This part carries the belt drive's motor in a drinks robot, and the magnets that mark where the carriage stops. Datum: table level at the rear left corner; x forward, y right, z up.

- Motor: NEMA 17, shaft down at x = 42, y = 50, its face at z = 114. Pilot 22, four M3 on a 31 square. Its pulley, 16 across, is already fitted.
- Thirteen magnets, 6 across and 3 high, undersides at z = 106, x = 55: one at y = 91, then twelve from y = 253.5 every 51.5. The sensor passes at z = 104.
- Rear wall: front face x = 13, 8 thick. End panels: inner faces y = 10 and 890, 10 thick. All can be cut to suit.
- Two box walls stand on top at z = 114, with outer faces at x = 74 and y = 118.
- A cable with a 12.3 x 5.7 plug passes down the rear wall at y = 96.
- Beyond y = 190 a tower comes back to x = 66.

The belt pulls the shaft with 50 N. Forty a year.

Motor face and magnets lie 8 mm apart in height, so one sheet of 8 mm acrylic does both jobs. Laser cutting puts the motor and all thirteen magnet holes in one pass, and their spacing is what the carriage's stops depend on.

The shelf is 49 deep, with its front edge at x = 62, which leaves the tower 4 mm. At the left it widens to x = 74 to stand under the box walls. The pilot hole is 22.2, so the 16 mm pulley drops through with the motor. The magnets are glued into holes of 6.2, flush with the underside and 2 mm above the sensor.

Four tabs in the rear wall set the height along the span, and more tabs enter the end panels. M4 screws pull on nuts in T-slots beside them. The belt's 50 N runs along the sheet, where it is stiffest. A notch 15 wide and 7.5 deep at the rear edge passes the cable with its plug on.

The part in FreeCAD (millimetres):

```python
"""Upper shelf. x and y are the robot's; z = 0 is the shelf's underside, which lies at z = 106 in the robot."""

import FreeCAD as App
import Part
from FreeCAD import Vector

THICK = 10
SHEET = 8
PLAY = 0.2  # on the diameter of the motor's pilot and of the magnets
CLEAR = {3: 3.4, 4: 4.5, 5: 5.5}
NUT = {3: (5.5, 2.4), 4: (7, 3.2)}  # ISO 4032: across flats, height
T_SLOT = {3: (5, 12.5), 4: (10, 19)}  # from the plate's edge to the nut, and to the slot's end
TAB, TAB_LEAD = 22, 1
PLUG_WAY = (15, 7.5)  # a slot that lets a lead through with its four-way plug on
LENGTH = 900
LEFT, RIGHT = THICK, LENGTH - THICK  # inner faces of the end panels
REAR_X = 5
REAR_FACE = REAR_X + SHEET
ROW_X = {"rear": 129, "front": 279}
BOTTLE_PITCH, FIRST_FRONT_Y = 103, 305
FIRST_Y = {"rear": FIRST_FRONT_Y - BOTTLE_PITCH / 2, "front": FIRST_FRONT_Y}
STATIONS = [(ROW_X[row], FIRST_Y[row] + BOTTLE_PITCH * k) for row in ROW_X for k in range(6)]
SHELF_X = 62
SHELF_SCREWS_Y = (190, 420, 650, 845)
SHELF_TABS_Y = [y - 30 for y in SHELF_SCREWS_Y]  # set the shelf's height in the rear wall
UPPER_ENDS = {"left": ((39.5,), ((18, 32), (50, 70))), "right": ((22, 54), ((30, 46),))}  # screws, tabs
BOX_X = 66
BOX_Y = 110
CABLE_DROP_Y = 96
BELT_X = 42
STEPPER_Y = 50
STEPPER_HOLES = 31
STEPPER_PILOT = 22
MAGNET_D = 6
MAGNET_X = 55
HOME_Y = 91
MAGNETS_Y = [HOME_Y] + sorted(y for _, y in STATIONS)


def upright_edges(solid):
    return [e for e in solid.Edges if e.BoundBox.ZLength > SHEET / 2]


def block(xs, ys, radius=0):
    """A rectangle from edge to edge, as thick as the sheet."""
    solid = Part.makeBox(xs[1] - xs[0], ys[1] - ys[0], SHEET, Vector(xs[0], ys[0], 0))
    return solid.makeFillet(radius, upright_edges(solid)) if radius else solid


def about(middle, width):
    return middle - width / 2, middle + width / 2


def grid(middle, gaps):
    return [(a, b) for a in about(middle[0], gaps[0]) for b in about(middle[1], gaps[1])]


def holes(points, d):
    return [Part.makeCylinder(d / 2, SHEET, Vector(x, y, 0)) for x, y in points]


def tab(xs, ys, tip):
    """A tab with a lead-in on both corners that lie toward tip."""
    solid = block(xs, ys)
    toward = Vector(*tip, 0)
    middle = Vector(sum(xs) / 2, sum(ys) / 2, 0)
    corners = [e for e in upright_edges(solid) if (e.CenterOfMass - middle).dot(toward) > 0]
    return solid.makeChamfer(TAB_LEAD, corners)


def t_slots(points, heading, m):
    """A screw's channel with a pocket for its nut, from each point of an edge inward."""
    (flats, high), (to_nut, to_end) = NUT[m], T_SLOT[m]
    channel = block((0, to_end), about(0, CLEAR[m]))
    pocket = block((to_nut, to_nut + high + 0.3), about(0, flats + 0.3))
    slot = channel.fuse(pocket).rotated(Vector(0, 0, 0), Vector(0, 0, 1), heading)
    return [slot.translated(Vector(x, y, 0)) for x, y in points]


END_TABS = {"left": (0, LEFT), "right": (RIGHT, LENGTH)}
END_FACE, OUTWARD = {"left": LEFT, "right": RIGHT}, {"left": -1, "right": 1}


def rear_wall_joints(m):
    """The tabs, and the T-slots to cut."""
    slots = t_slots([(REAR_FACE, y) for y in SHELF_SCREWS_Y], 0, m)
    tabs = [tab((REAR_X, REAR_FACE), about(y, TAB), (-1, 0)) for y in SHELF_TABS_Y]
    return tabs, slots


def shelf_outline(ends):
    """The long strip with its tabs, T-slots and the cable's notch."""
    strip = block((REAR_FACE, SHELF_X), (LEFT, RIGHT))
    tabs, cuts = rear_wall_joints(4)
    for side, heading in (("left", 90), ("right", -90)):
        for xs in ends[side][1]:
            tabs.append(tab(xs, END_TABS[side], (0, OUTWARD[side])))
        cuts += t_slots([(x, END_FACE[side]) for x in ends[side][0]], heading, 4)
    cuts.append(block(about(REAR_FACE, 2 * PLUG_WAY[1]), about(CABLE_DROP_Y, PLUG_WAY[0]), 2))
    return [strip] + tabs, cuts


def stepper_screws():
    return grid((BELT_X, STEPPER_Y), (STEPPER_HOLES, STEPPER_HOLES))


shelf = block((REAR_FACE, BOX_X + SHEET), (LEFT, BOX_Y + SHEET))
pieces, cuts = shelf_outline(UPPER_ENDS)
cuts += holes([(BELT_X, STEPPER_Y)], STEPPER_PILOT + PLAY)  # NEMA 17 face
cuts += holes(stepper_screws(), CLEAR[3])
cuts += holes([(MAGNET_X, y) for y in MAGNETS_Y], MAGNET_D + PLAY)
shelf = shelf.multiFuse(pieces).removeSplitter().cut(cuts).removeSplitter()

result = shelf
Part.show(result)
```
